Both sides of the rolling camera head need a sealed cover, over the tilt drive on the left and a circuit board on the right. One design for both would save cost.

Measure height from the head's flat side, which lies 32 mm from the roll axis, and length from the head's rear end. The side is 135 mm long and 68 mm high; over its last 10 mm it tapers to 48 mm. Parts and leads stand up to 6.5 mm high, from 16 to 118 mm along and 18 mm above and below the middle. On the right, leads rise to 10.7 mm between 90 and 97 mm along, close to the middle. On each side a countersunk M3 screw of the roll unit lies flush, 10.5 mm along and on the middle; its hole leads inside, so the seal must go round it too.

At the front, each cover holds two 5 mm lights, 8 mm long, facing forward at a height of 6 mm, 9.5 mm above and below the middle. A 2 mm end plate with two M2 screws closes them, at a height of 4.3 mm and 18.5 mm above and below.

A folding handle passes the head as it swings up, with 94 mm between its legs. Inside is nitrogen at 0.5 bar, outside up to 10 m of water. 200 a year.

One cover serves both sides if it is the same above and below its middle, since the right one is then the left one turned over. It is milled from 6061-T6 and anodised; a ball mill finishes its round back.

The back follows a 45 mm radius about the roll axis, 2 mm inside the handle. The cover stops 30.6 mm above and below the middle, where its edge is still 1 mm thick.

The main pocket is 104 x 36.6 mm and 7 mm deep, which leaves 2.1 mm of roof at its edges. Only where the leads rise does a 10.6 mm wide slot go 11 mm deep, with 1.7 to 2 mm of roof left.

The cover seats on metal, over an O-ring in a 1.15 mm groove round the pocket and the roll unit's screw. Six M2.5 screws outside it share the gas force of about 235 N. Two 5.2 mm holes from the front end run into the pocket, so the lights' leads stay inside. The lights are glued in, which seals the holes. The rear edge has a 2.5 mm bevel.

The model, in CadQuery:

```python
"""Head cover, as it sits on the left: x forward, with the head's rear end at x = 29; y outward from the roll axis, with the flat side at y = 32; z up from the middle."""

import math
import cadquery as cq

SIDES = (1, -1)

CLEARANCE = {2: 2.4, 2.5: 2.9, 3: 3.4, 4: 4.5, 5: 5.5, 6: 6.6}
COUNTERBORE = {2: 4.2, 2.5: 5.1, 3: 6.2, 4: 7.8, 5: 9.5, 6: 11}
GROOVE = (0.7, 2.8)
GROOVE_DEPTH = 1.15
HEAD_R = 45
HEAD_X = (29, 164)
HEAD_Y = 32
HEAD_Z = 34
HEAD_EDGE = 2.5
TIP_Z = 24
TILT_X = 126
BRIDGE_X = (35, 44)
BAY_OF_COVER = (44, 148, 18.3, 39)
HEAD_COVER_SCREWS = [(x, s * 23.5) for x in (38, 94, 150) for s in SIDES]
CHEEK_SCREWS = [(HEAD_X[1], 36.3, s * 18.5) for s in SIDES]
CHEEK_LEDS = [(HEAD_X[1], 38, s * 9.5) for s in SIDES]


def turned(*profile):
    """A profile (x, radius) revolved about the x axis."""
    return cq.Workplane("XY").polyline(profile).close().revolve(360, (0, 0, 0), (1, 0, 0))


def cover_bay(depth, rear=BAY_OF_COVER[0], by=0):
    """The bay's rounded outline, grown by so much, as a block up from the flat side."""
    front, half_width = BAY_OF_COVER[1:3]
    return (
        cq.Workplane("XZ", origin=((rear + front) / 2, HEAD_Y, 0))
        .rect(front - rear + 2 * by, 2 * (half_width + by))
        .extrude(-depth)
        .edges("|Y")
        .fillet(6.5 + by)
    )


def ring_groove():
    """The groove for the cover's O-ring, which goes round the bay, and the screw of the roll unit."""
    inner, outer = [cover_bay(GROOVE_DEPTH, BRIDGE_X[0], by) for by in GROOVE]
    return outer.cut(inner)


side_z = 30.6
side_y = math.sqrt(HEAD_R**2 - side_z**2)
cover = (
    cq.Workplane("YZ", origin=(HEAD_X[0], 0, 0))
    .moveTo(HEAD_Y, -side_z)
    .lineTo(side_y, -side_z)
    .threePointArc((HEAD_R, 0), (side_y, side_z))
    .lineTo(HEAD_Y, side_z)
    .close()
    .extrude(HEAD_X[1] - HEAD_X[0])
)

cheek = (
    cq.Workplane("XZ", origin=(0, HEAD_Y - 1, 0))
    .polyline([
        (HEAD_X[0] - 1, -HEAD_Z),
        (HEAD_X[1] - (HEAD_Z - TIP_Z), -HEAD_Z),
        (HEAD_X[1], -TIP_Z),
        (HEAD_X[1], TIP_Z),
        (HEAD_X[1] - (HEAD_Z - TIP_Z), HEAD_Z),
        (HEAD_X[0] - 1, HEAD_Z),
    ])
    .close()
    .extrude(-(HEAD_R + 2 - HEAD_Y))
)
cover = cover.intersect(cheek)

cover = cover.cut(turned(
    (HEAD_X[0], -(HEAD_R - HEAD_EDGE)),
    (HEAD_X[0], -(HEAD_R + 1)),
    (HEAD_X[0] + HEAD_EDGE + 1, -(HEAD_R + 1)),
))

cover = cover.cut(cover_bay(BAY_OF_COVER[3] - HEAD_Y))
cover = cover.cut(ring_groove())

# room for the leads out of the tilt slip ring
leads = (
    cq.Workplane("XZ", origin=(TILT_X - 5.5, HEAD_Y, 0))
    .slot2D(11 + 10.6, 10.6)
    .extrude(-(HEAD_R - 2 - HEAD_Y))
)
cover = cover.cut(leads)

depth = HEAD_X[1] - BAY_OF_COVER[1] + 1
led_hole = turned((0, 0), (0, 2.6), (-depth, 2.6), (-depth - 1.56, 0))
for p in CHEEK_LEDS:
    cover = cover.cut(led_hole.translate(p))

# counterbored clearance holes for the cover's screws
seats = cq.Workplane("XZ", origin=(0, HEAD_Y + 2.5, 0)).pushPoints(HEAD_COVER_SCREWS)
cover = cover.cut(seats.circle(COUNTERBORE[2.5] / 2).extrude(-8))
cover = cover.cut(seats.circle(CLEARANCE[2.5] / 2).extrude(3))

# blind tapped holes for the cheek's M2 screws, with room for the tap
tapped_hole = turned((0.3, 0), (0.3, 1), (-4.6, 1), (-4.6, 0.8), (-5.3, 0.8), (-5.78, 0))
for p in CHEEK_SCREWS:
    cover = cover.cut(tapped_hole.translate(p))

result = cover
```
